A micro servo's gears need a cover that also mounts the servo and carries its upper output bearing, against 157 N sideways at stall. From the servo's underside and mid-length, it meets a 29.6 x 11.6 mm case at 16.3; four 1.4 mm screws rise to 20.5 at x ±13.15, y ±4.15; the 4 x 8 x 2 bearing ends at 29.35 on x 4.7, under a 4.8 mm spline; pins of 1.5 and 1 mm end at 27.75 on (-1.5, 0) and 23.3 on (-6.64, 2.46); gears up to 9.64 mm across turn on the centre line, and the short pin's gear, topped at 18.7, must not climb. The output gear's stop, 2.25 mm wide, 4.82 mm in radius and topped at 27.2, must be caught 95° either side of +x at 0.57 N m; lugs from 18.3 to 20.3 have 4.5 mm holes 36.4 mm apart, slotted 2.8 mm; 20,000 a year.

One moulding in PA6-GF30 can do all these jobs, and the volume pays for the tool. It parts at the underside of the lugs, 18.3 mm up, and the lugs have 0.5 mm root radii above for knocks.

The bearing's seat is 8.01 mm, so the cover slides over the outer ring without loading the balls. A 0.65 mm lip stops the ring, and the turret leaves 1.6 mm of wall round it. Two stop lugs hang from the ceiling. They start at a radius of 4.05 mm, just outside the bearing that has to pass them, and overlap the gear's stop by 0.77 mm.

Bosses hold the tops of both pins. The long pin's socket ends only 0.15 mm under the lobe's top, so a round cap adds 0.5 mm there. The short pin's boss stays above the large gear beside it, and a thin rib reaches down to 18.8 to keep the first gear in place. The screws form their threads in 1.15 mm holes and reach 4.2 mm into them.

CAD program (build123d, mm):

```python
"""Gear cover."""

from math import acos, asin, cos, pi, radians, sin, tan
from build123d import *

LENGTH, WIDTH, HEIGHT = 29.7, 11.7, 30
CORNER_R, EDGE_R = 1, 0.2
DRAFT = 0.5
UPPER_SEAM = 16.3
DECK = 24.7
LUG_Z, LUG_THICK, LUG_SPAN, LUG_CORNER_R, LUG_ROOT_R = 18.3, 2, 40.8, 0.6, 0.5
LUG_HOLE_D, LUG_HOLE_PITCH, LUG_SLOT = 4.5, 36.4, 2.8
PARTING_PROUD, PARTING_HIGH = 0.05, 0.1
OUTPUT_X, PIN_SPACING = 4.7, 6.2
LOBE_TOP, LOBE_R, LOBE_NOSE_X, LOBE_NOSE_R = 28.2, 6.1, -1.9, 4.4
TURRET_D, TURRET_HOLE_D, TURRET_LIP = 11.2, 6, 0.65
PIN_CAP_D, PIN_CAP_HIGH = 2.5, 0.5
FIELD_X, FIELD_LENGTH, FIELD_WIDTH, FIELD_DEEP = -10.7, 6.6, 9.6, 0.15
DISH_D, DISH_DEEP, PIP_D = 4, 0.25, 0.8
WALL, RIB = 0.8, 0.8
LEAD_IN = 0.3
SCREW_X, SCREW_Y, SCREW_BOSS_R = 13.15, 4.15, 1.5
PILOT_D = 1.15
PILOT_DEEP = 5.5
FACES = [0.7, 0.9, 1.2, 1.6, 3]
WHEEL_Z = [16.55, 17.6, 18.85, 20.4, 22.65]
PINION_TOP = {1: 18.7, 2: 20.35, 3: 22.3, 4: 25.75}
MOTOR_CENTRES, SHORT_PIN_CENTRES = 3.34, 5.7  # the short pin from the motor's shaft and from the main pin; the latter within 0.02, as one half of the mould forms both sockets
END_PLAY, CLEAR, BREAK = 0.1, 0.05, 0.1  # each column of gears has the end play below it, and as much again above
RUNNING_PLAY = 0.01
MAIN_PIN_D, MAIN_PIN_LENGTH, MAIN_PIN_Z, MAIN_BOSS_D = 1.5, 11.8, 15.95, 3.2  # needle roller, DIN 5402-3, whose gauge gives the running play
SHORT_PIN_D, SHORT_PIN_LENGTH, SHORT_BOSS_D = 1, 7.8, 2.4  # the same
PIN_END_PLAY = 0.3
BEARING_D = 8
STOP_WIDE = 2.25
STOP_CLEAR = 0.15
STOP_ANGLE = 95
STOP_LUG_ARC = 55
MOTOR_X = -8.9
SLOPE = tan(radians(DRAFT))
PARTITION_Z = UPPER_SEAM - WALL
DECK_CEILING = DECK - FIELD_DEEP - WALL
LOBE_CEILING = LOBE_TOP - WALL
SCREW_PLACES = [(i * SCREW_X, j * SCREW_Y) for i in (-1, 1) for j in (-1, 1)]
WHEEL_TOP = [z + face for z, face in zip(WHEEL_Z, FACES)]
MAIN_PIN_X = OUTPUT_X - PIN_SPACING
MOTOR_SPAN = MAIN_PIN_X - MOTOR_X
SHORT_PIN_ANGLE = acos((MOTOR_CENTRES ** 2 + MOTOR_SPAN**2 - SHORT_PIN_CENTRES ** 2) / (2 * MOTOR_CENTRES * MOTOR_SPAN))
SHORT_PIN = (MOTOR_X + MOTOR_CENTRES * cos(SHORT_PIN_ANGLE), MOTOR_CENTRES * sin(SHORT_PIN_ANGLE))
AXES = [(MOTOR_X, 0), SHORT_PIN, (MAIN_PIN_X, 0), (OUTPUT_X, 0), (MAIN_PIN_X, 0), (OUTPUT_X, 0)]
UP = (Align.CENTER, Align.CENTER, Align.MIN)
DOWN = (Align.CENTER, Align.CENTER, Align.MAX)


def level(z):
    return Plane.XY.offset(z)


def polar(radius, angle):
    return radius * cos(angle), radius * sin(angle)


def case_outline(inset):
    with BuildSketch(mode=Mode.PRIVATE) as outline:
        RectangleRounded(LENGTH - 2 * inset, WIDTH - 2 * inset, max(CORNER_R - inset, 0.4))
    return outline.sketch


def screw_bosses(radius, ends=(-1, 1)):
    """The corners that the screws go into, at the motor's end (-1) and the lead's (1)."""
    with BuildSketch(mode=Mode.PRIVATE) as outline:
        with Locations([(end * (SCREW_X + WALL), side * (SCREW_Y + WALL)) for end in ends for side in (-1, 1)]):
            RectangleRounded(2 * (radius + WALL), 2 * (radius + WALL), radius)
    return outline.sketch


def lobe_outline(inset):
    """An egg round the output gear and the last pinion."""
    lean = pi / 2 + asin((LOBE_R - LOBE_NOSE_R) / (OUTPUT_X - LOBE_NOSE_X))
    big, small = LOBE_R - inset, LOBE_NOSE_R - inset
    (bx, by), (sx, sy) = polar(big, lean), polar(small, lean)
    with BuildSketch(mode=Mode.PRIVATE) as outline:
        with BuildLine():
            back = ThreePointArc((OUTPUT_X + bx, -by), (OUTPUT_X + big, 0), (OUTPUT_X + bx, by))
            nose = ThreePointArc((LOBE_NOSE_X + sx, sy), (LOBE_NOSE_X - small, 0), (LOBE_NOSE_X + sx, -sy))
            Line(back @ 1, nose @ 0)
            Line(nose @ 1, back @ 0)
        make_face()
    return outline.sketch


def drafted(outline, start, end):
    """A prism between two heights that narrows by the mould's draft away from the first."""
    with BuildPart(mode=Mode.PRIVATE) as prism:
        with BuildSketch(Plane(origin=(0, 0, start), x_dir=(1, 0, 0), z_dir=(0, 0, end - start))):
            add(outline)
        extrude(amount=abs(end - start), taper=DRAFT)
    return prism.part


def socket(diameter, deep, mouth=LEAD_IN):
    """A hole that runs up from z = 0, with a lead-in at its mouth."""
    with BuildPart(mode=Mode.PRIVATE) as hole:
        Cylinder(diameter / 2, deep, align=UP)
        Cone(diameter / 2 + mouth * tan(radians(30)), diameter / 2, mouth, align=UP)
    return hole.part


with BuildPart() as lobe:
    add(drafted(lobe_outline(0), DECK_CEILING, LOBE_TOP))
    add(drafted(case_outline(0), LUG_Z, LOBE_TOP), mode=Mode.INTERSECT)
    fillet(lobe.edges().group_by(Axis.Z)[-1], EDGE_R)
with BuildPart() as chamber:
    with Locations((0, 0, UPPER_SEAM)):
        Box(LENGTH, WIDTH, DECK_CEILING - UPPER_SEAM, align=UP)
    add(drafted(lobe_outline(WALL), DECK_CEILING, LOBE_CEILING))
    add(drafted(case_outline(WALL), UPPER_SEAM, LOBE_CEILING), mode=Mode.INTERSECT)
    add(drafted(screw_bosses(SCREW_BOSS_R + SLOPE * (DECK_CEILING - UPPER_SEAM)), DECK_CEILING, UPPER_SEAM), mode=Mode.SUBTRACT)
with BuildPart() as stop_lug:
    with BuildSketch(Plane.XZ) as section:
        with Locations((BEARING_D / 2 + CLEAR, WHEEL_TOP[4] + STOP_CLEAR)):
            Rectangle(LOBE_R - BEARING_D / 2 - WALL + EDGE_R, LOBE_CEILING + LEAD_IN - WHEEL_TOP[4], align=Align.MIN)
        chamfer(section.vertices().group_by(Axis.Y)[0].sort_by(Axis.X)[0], EDGE_R)
    revolve(axis=Axis.Z, revolution_arc=STOP_LUG_ARC)
    Box(LENGTH, STOP_WIDE, HEIGHT, align=UP, mode=Mode.SUBTRACT)
stop_lug = stop_lug.part.rotate(Axis.Z, STOP_ANGLE)
with BuildPart() as cover:
    add(drafted(case_outline(0), LUG_Z, DECK))
    fillet(cover.edges().group_by(Axis.Z)[-1], EDGE_R)
    add(drafted(case_outline(0), LUG_Z, UPPER_SEAM))
    chamfer(cover.edges().group_by(Axis.Z)[0], BREAK)
    # The mould's parting line runs round at the underside of the lugs
    add(drafted(case_outline(-PARTING_PROUD), LUG_Z, LUG_Z + PARTING_HIGH))
    # Mounting lugs, each with a hole that a slot opens to the tip
    with BuildSketch(mode=Mode.PRIVATE) as lugs:
        RectangleRounded(LUG_SPAN, WIDTH, LUG_CORNER_R)
    add(drafted(lugs.sketch, LUG_Z, LUG_Z + LUG_THICK))
    with BuildSketch(Plane.XZ):
        with Locations((0, LUG_Z + LUG_THICK)):
            Rectangle(LENGTH + 2 * LUG_ROOT_R - BREAK, LUG_ROOT_R, align=(Align.CENTER, Align.MIN))
        with Locations((0, LUG_Z + LUG_THICK + LUG_ROOT_R)):
            with GridLocations(LENGTH + 2 * LUG_ROOT_R - BREAK, 0, 2, 1):
                Circle(LUG_ROOT_R, mode=Mode.SUBTRACT)
    extrude(amount=WIDTH / 2 - CORNER_R, both=True)
    with BuildSketch(level(LUG_Z)):
        with GridLocations(LUG_HOLE_PITCH, 0, 2, 1):
            Circle(LUG_HOLE_D / 2)
        with GridLocations(LUG_SPAN, 0, 2, 1):
            Rectangle(LUG_SPAN - LUG_HOLE_PITCH, LUG_SLOT)
    extrude(amount=LUG_THICK, mode=Mode.SUBTRACT)
    # Lobe, turret and the cap over the main pin
    add(lobe.part)
    with Locations((OUTPUT_X, 0, LOBE_TOP)):
        Cone(TURRET_D / 2, TURRET_D / 2 - SLOPE * (HEIGHT - LOBE_TOP), HEIGHT - LOBE_TOP, align=UP)
    fillet(cover.edges().group_by(Axis.Z)[-1], EDGE_R)
    with Locations((MAIN_PIN_X, 0, LOBE_TOP)):
        Cylinder(PIN_CAP_D / 2, PIN_CAP_HIGH, align=UP)
    # Sunk field over the motor, with its dish and pip; the gate lies at a lug's tip
    with BuildSketch(level(DECK)):
        with Locations((FIELD_X, 0)):
            RectangleRounded(FIELD_LENGTH, FIELD_WIDTH, EDGE_R)
    extrude(amount=-FIELD_DEEP, mode=Mode.SUBTRACT)
    dish_r = (DISH_D**2 / 4 + DISH_DEEP**2) / (2 * DISH_DEEP)
    with BuildSketch(Plane.XZ):
        with Locations((FIELD_X, DECK - FIELD_DEEP - DISH_DEEP)):
            Circle(dish_r, align=(Align.CENTER, Align.MIN))
            Rectangle(DISH_D, DISH_DEEP, align=Align.MIN, mode=Mode.INTERSECT)
    revolve(axis=Axis((FIELD_X, 0, 0), (0, 0, 1)), mode=Mode.SUBTRACT)
    with Locations((FIELD_X, 0, DECK - PIP_D / 2)):
        Sphere(PIP_D / 2)
    # Gear chamber
    add(chamber.part, mode=Mode.SUBTRACT)
    with Locations((FIELD_X, 0, DECK_CEILING)):
        Cone(DISH_D / 4, DISH_D / 2, DISH_DEEP, align=DOWN)
    with Locations([(*place, UPPER_SEAM) for place in SCREW_PLACES]):
        add(socket(PILOT_D, PILOT_DEEP), mode=Mode.SUBTRACT)
    # Seat that slides over the bearing, and the lugs that the output gear's stop meets
    with Locations((OUTPUT_X, 0, LOBE_CEILING)):
        add(socket(BEARING_D + RUNNING_PLAY, HEIGHT - TURRET_LIP - LOBE_CEILING), mode=Mode.SUBTRACT)
        Cylinder(TURRET_HOLE_D / 2, HEIGHT - LOBE_CEILING, align=UP, mode=Mode.SUBTRACT)
    with Locations((OUTPUT_X, 0, 0)):
        add([stop_lug, stop_lug.mirror(Plane.XZ)])
    # Upper sockets of both gear pins, a push fit that locates the cover, and a rib that keeps the first gear down
    for place, boss_d, foot, ceiling, pin_d, pin_top in (
        (AXES[1], SHORT_BOSS_D, WHEEL_TOP[3] + 4 * END_PLAY, DECK_CEILING, SHORT_PIN_D, PARTITION_Z + SHORT_PIN_LENGTH),
        (AXES[2], MAIN_BOSS_D, PINION_TOP[4] + CLEAR, LOBE_CEILING, MAIN_PIN_D, MAIN_PIN_Z + MAIN_PIN_LENGTH),
    ):
        with Locations((*place, foot)):
            Cylinder(boss_d / 2, ceiling + BREAK - foot, align=UP)
            add(socket(pin_d - RUNNING_PLAY, pin_top + PIN_END_PLAY - foot), mode=Mode.SUBTRACT)
    rib_from, rib_to = SHORT_PIN[1] + SHORT_PIN_D / 2 + EDGE_R, WIDTH / 2 - WALL / 2
    with BuildSketch(mode=Mode.PRIVATE) as rib:
        Rectangle(RIB + BREAK, rib_to - rib_from)
    with Locations((SHORT_PIN[0] - EDGE_R, (rib_from + rib_to) / 2)):
        add(drafted(rib.sketch, DECK_CEILING, PINION_TOP[1] + END_PLAY))

result = cover.part
```
